A pipette's volume is set by how far its plunger may rise. This part limits that rise, and a motor moves it. Distances are from the plunger's axis, heights from the plunger's flange at the largest volume.
- A brass lead screw, M4 × 0.5, stands parallel to the plunger, 10.5 mm behind it. Its hub ends the upward travel 8 mm above the flange.
- The plunger's stem is 7.2 mm across. Its flange, with a key 4 mm wide, reaches 6.2 mm back.
- A tubular guide of 6.6 mm outer radius surrounds the stem. A slot 4.2 mm wide opens it towards the screw.
- A spring holds the flange up against this part with 2 to 3.6 N. On each return the flange strikes it.
- The part travels 13.2 mm down, in steps of 12.7 µm, and must keep its place without power.
- It runs in damp and dry rooms.
- 20,000 a year are wanted.

The part is a nut with an arm. The screw turns in the nut, and the arm reaches through the guide's slot to stand over the plunger's flange.

The arm is 4 mm wide, with 0.1 mm to each side in the slot, so it slides but cannot turn with the screw. Its end is hollowed to a 7.6 mm circle, which clears the stem by 0.2 mm.

One step of 12.7 µm is 12.7 / 500 × 360 = 9° of the screw. The thread's lead angle is only about 2.5°, so the spring cannot drive it back. On each return the spring pushes it upward, which takes up the play in the thread.

The flange pushes beside the screw and tries to tilt the nut. A thread 8 mm long, or 16 turns, resists that. The barrel is 6.8 mm across at its lower end, which leaves a 1.4 mm wall there and 0.5 mm to the guide.

Acetal runs smoothly on brass. The body is moulded, and the fine thread is drilled and tapped afterwards.

The part in CadQuery (millimetres):

```python
"""Volume stop. The origin is on the screw's axis, at the underside; the plunger's axis is at x = -10.5."""

import cadquery as cq

STEM_D = 7.2
SLOT = 4
STOP_H = 8
MOTOR_X = 10.5

arm = cq.Workplane("XY").box(MOTOR_X, SLOT, SLOT, centered=(False, True, False)).translate((-MOTOR_X, 0, 0))
bore = cq.Workplane("XY").circle(4 / 2).extrude(STOP_H)
stem = cq.Workplane("XY").center(-MOTOR_X, 0).circle((STEM_D + 0.4) / 2).extrude(SLOT)

stop = (
    cq.Workplane("XY")
    .circle(6.8 / 2)
    .extrude(STOP_H, taper=0.6)
    .union(arm)
    .cut(bore)
    .cut(stem)
)

result = stop
```
